Mock cutter for a classroom robot mower. Pupils watch it turn and will put fingers in its way. Datum: underside of the servo horn that drives it, on the vertical shaft axis.

1. The horn has two arms, 32 mm overall, 2 mm thick, with a 7 mm hub and 4.4 mm tips. The blade lies under it and turns with it.
2. One M2x10 screw from below holds both. The shaft's thread starts 1.5 mm above the datum and is 5.5 mm deep.
3. The servo turns counterclockwise, seen from above, at up to 130 rpm and stalls at 0.147 N m.
4. A finger that stops the tip may feel at most 5 N. No edge may be thinner than 0.8 mm.
5. Below the datum, fixed parts stand from 48 mm radius outward. Out to 40 mm radius, the mower's underside lies 4 mm above the datum. The floor is 11 mm down, with mats up to 5 mm thick.
6. Dry indoor use; 300 a year.

The finger limit sets a least radius of 0.147 N m / 5 N = 29.4 mm. I take 40 mm, which gives 3.7 N at the tip and stays 8 mm clear of the fixed parts around it.

The bar is 16 mm wide and 4 mm thick. With that thickness the M2x10 screw enters the shaft's thread by 10 - 4 - 1.5 = 4.5 mm and does not bottom. The outer 19 mm of each leading edge is bevelled, so that it looks like a blade, but ends in a blunt 1 mm land. The corners are rounded by 2 mm.

A rim 1.5 mm high surrounds the horn with 0.2 mm of play and carries the torque, so the screw only has to clamp. The rim stays 4 - 1.5 = 2.5 mm below the mower's underside.

It is printed solid in PLA, flat, with the rim upward. The layers then run along the arms, and a blow in the turning direction does not pull them apart.

CAD program (build123d, mm):

```python
"""Blade. The origin is on the shaft axis at the blade's underside, 4 mm below the brief's datum; +z is up."""

from build123d import *

LEAD_IN = 0.5
M2_CLEAR = 2.4
SERVO_PLAY = 0.4
HORN_L = 32
HORN_HUB_D = 7
HORN_TIP_D = 4.4
HORN_T = 2
BLADE_D, BLADE_W, BLADE_T, BLADE_LAND, BLADE_EDGE_L = 80, 16, 4, 1, 19


def level(z):
    return Plane.XY.offset(z)


def horn_outline(grow=0):
    tip_x, hub_r, tip_r = (HORN_L - HORN_TIP_D) / 2, HORN_HUB_D / 2 + grow, HORN_TIP_D / 2 + grow
    with BuildSketch(mode=Mode.PRIVATE) as outline:
        Polygon((-tip_x, -tip_r), (0, 0.2 - hub_r), (tip_x, -tip_r), (tip_x, tip_r), (0, hub_r - 0.2), (-tip_x, tip_r), align=None)
        Circle(hub_r)
        with GridLocations(2 * tip_x, 0, 2, 1):
            Circle(tip_r)
    return outline.sketch


with BuildPart() as blade:
    with BuildSketch() as bar:
        Circle(BLADE_D / 2)
        Rectangle(BLADE_D + 1, BLADE_W, mode=Mode.INTERSECT)
        fillet(bar.vertices().filter_by(lambda v: abs(v.Y) > 1), 2)
    extrude(amount=BLADE_T)
    # leading edges, bevelled to a blunt land
    for angle in (0, 180):
        with BuildSketch(Plane.YZ.rotated((0, 0, angle)).offset(BLADE_D / 2)):
            Polygon((BLADE_W / 2, BLADE_LAND), (BLADE_W / 2, BLADE_T), (BLADE_W / 2 - 6, BLADE_T), align=None)
        extrude(amount=-BLADE_EDGE_L, mode=Mode.SUBTRACT)
    # a rim round the servo horn keys the blade to it
    with BuildSketch(level(BLADE_T)):
        SlotOverall(HORN_L + 6, HORN_HUB_D + 5)
    extrude(amount=HORN_T - LEAD_IN)
    extrude(level(BLADE_T) * horn_outline(SERVO_PLAY / 2), HORN_T, dir=(0, 0, 1), mode=Mode.SUBTRACT)
    # one screw draws blade and horn onto the spline
    with Locations((0, 0, BLADE_T)):
        Hole(M2_CLEAR / 2, BLADE_T)

result = blade.part
```
